- Six of these hold a vehicle's top frame above its deck. A robot arm stands on that frame.
- Datum: the deck's upper face. The top frame's underside lies 136.6 mm above it.
- Both plates are 6 mm steel, and an M8 × 20 screw comes through each on the post's axis.
- Wiring supports 3 mm thick are fixed to the post's side at heights of 76 and 108 mm, with M4 × 12 screws.
- Worst load: about 1 kN, push or pull, as the arm leans out.
- The posts alone set the distance between the plates, so all six must be equally long.
- 300 a year. Dry.

Length is what matters: 136.6 mm, with square ends. A lathe faces both ends of round steel bar and drills the axial holes, so the post is turned, tapped and zinc plated.

At Ø25 the section is 491 mm², and 1 kN gives only 2 MPa. The diameter provides a broad foot on each plate and enough depth for the side threads.

Each end has 18 mm of M8 thread. The screws reach 14 mm in, so they never bottom. The two M4 threads are 11 mm deep for 9 mm of screw. Their drilled holes pass the post's centre, and the upper one runs about 3 mm below the tip of the M8 hole, so that hole must not be drilled deeper.

CAD program (CadQuery, mm):

```python
"""Frame post."""

from math import radians, tan
import cadquery as cq

BASE_H = 282
CAP_T = 3
DECK_Z = 130
DECK_T = 6
TOP_T = 6
POST_R = 12.5
BOSS_H = CAP_T + 0.4
POWER_Z = 212
LOOM_Z = 244
DECK_TOP = DECK_Z + DECK_T
TOP_Z = BASE_H - BOSS_H - TOP_T
PITCH = {4: 0.7, 8: 1.25}


def tapped(m, thread):
    """A cutter for a blind tapped hole, running up from the origin."""
    pitch = PITCH[m]
    r = (m - pitch) / 2
    depth = thread + 3 * pitch
    point = r / tan(radians(59))
    return (
        cq.Workplane("XZ")
        .polyline([(0, -1), (m / 2, -1), (m / 2, thread), (r, thread), (r, depth), (0, depth + point)])
        .close()
        .revolve(360, (0, 0), (0, 1))
    )


POST_L = TOP_Z - DECK_TOP

result = cq.Workplane("XY").circle(POST_R).extrude(POST_L).faces("<Z or >Z").edges().chamfer(0.5)

end_hole = tapped(8, 18)
result = result.cut(end_hole)
result = result.cut(end_hole.rotate((0, 0, 0), (1, 0, 0), 180).translate((0, 0, POST_L)))

side_hole = tapped(4, 11).rotate((0, 0, 0), (1, 0, 0), 90)
for z in (POWER_Z, LOOM_Z):
    result = result.cut(side_hole.translate((0, POST_R, z - DECK_TOP)))
```
